A 0.9 kg battery is pushed up into the belly of an underwater scooter, and one turned catch must hold it there. Air trapped at its contacts pushes it back with about 15 N. The owner works the catch with wet fingers, and it must not turn by itself.

Datum: the pivot's axis, with z 0 at the catch's upper face. The pivot is a post 6 mm across that points down from a shoulder, 9.6 mm across at z 0, and ends at z −5.1. There a screw holds a washer of 11 × 0.8 mm. A 6 × 1.5 mm O-ring is available for the post. Ahead of the pivot, the pack's rear wall stands at 14 mm. Three ribs, 1.6 mm thick and 4 mm apart, reach back from it to 9.7 mm, with their undersides at z 0.05. Below the catch 20 mm are free.

Sand and sea water; 30,000 a year.

Turned ahead, the catch must lie under the ribs; turned aside, it must clear them. So it reaches 13.5 mm forward, 3.8 mm under the ribs and 0.5 mm short of the wall, but only 7.2 mm to the sides. As it turns, its rounded front corners swing 13.8 mm from the pivot and pass the wall with 0.2 mm to spare. A quarter turn frees the pack.

Its upper edge has a 45° bevel 1.2 mm high, which lifts a pack that is not quite home. The bevel costs some hold: 3.8 − 1.2 = 2.6 mm of flat face bears the middle rib, and a little less the outer two. A fin 2.6 mm thick hangs 8 mm below the plate for the fingers.

Pack and trapped air press with 9 + 15 = 24 N. From the washer's edge to the tip is 8 mm, so the 3 mm plate sees 24 × 8 / 21.6 = 9 MPa, even without its two side ribs. Acetal carries that easily, slides without grease and does not mind salt water.

A recess 8.5 mm across squeezes the O-ring by 17% onto the post. That friction holds the catch wherever it is left.

The model, in CadQuery:

```python
"""Battery latch."""

import math
import cadquery as cq

LEAN = 0.75  # draft on ribs, bosses and bores, in degrees
PLAY = 0.15  # a side, between mouldings
LATCH_THICK = 3
LATCH_HUB = 2
LATCH_REACH = 13.5
LATCH_HALF = 7.2
LATCH_LEAD = 1.2
FRICTION_BORE = 6
FRICTION_GAP = 1.25
LATCH_WASHER = (3.7, 11, 0.8)


def root(size, high):
    """The size at the root of a drafted feature that measures size at its tip."""
    return size + 2 * high * math.tan(math.radians(LEAN))


plan = (
    cq.Sketch()
    .polygon([
        (LATCH_HALF, -LATCH_REACH),
        (LATCH_HALF, 7.5),
        (4, 14),
        (-4, 14),
        (-LATCH_HALF, 7.5),
        (-LATCH_HALF, -LATCH_REACH),
        (LATCH_HALF, -LATCH_REACH),
    ])
    .vertices("not >Y").fillet(5)
    .reset()
    .vertices(">Y").fillet(3)
    .reset()
)

plate = (
    cq.Workplane("XY", origin=(0, 0, -LATCH_LEAD))
    .placeSketch(plan)
    .extrude(LATCH_LEAD - LATCH_THICK, taper=LEAN)
)
# the bevel lifts the pack home
bevel = (
    cq.Workplane("XY", origin=(0, 0, -LATCH_LEAD))
    .placeSketch(plan)
    .extrude(LATCH_LEAD, taper=45)
)

rib_high = LATCH_HUB + 1
rib_start, rib_end = 5 - LATCH_REACH, 5.5
rib_x = LATCH_HALF - 1.2
ribs = (
    cq.Workplane("XY", origin=(0, 0, 1 - LATCH_THICK))
    .pushPoints([(x, (rib_start + rib_end) / 2) for x in (-rib_x, rib_x)])
    .rect(root(1.6, rib_high), root(rib_end - rib_start, rib_high))
    .extrude(-rib_high, taper=LEAN)
)

# the fin that the fingers turn
fin = (
    cq.Workplane("XY", origin=(0, 10, -1))
    .placeSketch(cq.Sketch().rect(2.6, 6).vertices().fillet(1.1).reset())
    .extrude(-(LATCH_THICK + 7), taper=LEAN)
)

hub = (
    cq.Workplane("XY", origin=(0, 0, -LATCH_THICK))
    .circle(root(LATCH_WASHER[1] + 0.6, LATCH_HUB) / 2)
    .extrude(-LATCH_HUB, taper=LEAN)
)

# squeezes the O-ring onto the post
seat = (
    cq.Workplane("XY", origin=(0, 0, -LATCH_THICK - LATCH_HUB))
    .circle(root(FRICTION_BORE + 2 * FRICTION_GAP, LATCH_HUB) / 2)
    .extrude(LATCH_HUB, taper=LEAN)
)
bore = cq.Workplane("XY").circle(FRICTION_BORE / 2 + PLAY).extrude(-(LATCH_THICK + 1))

latch = plate.union(bevel).union(ribs).union(fin).union(hub).cut(seat).cut(bore)

result = latch
```
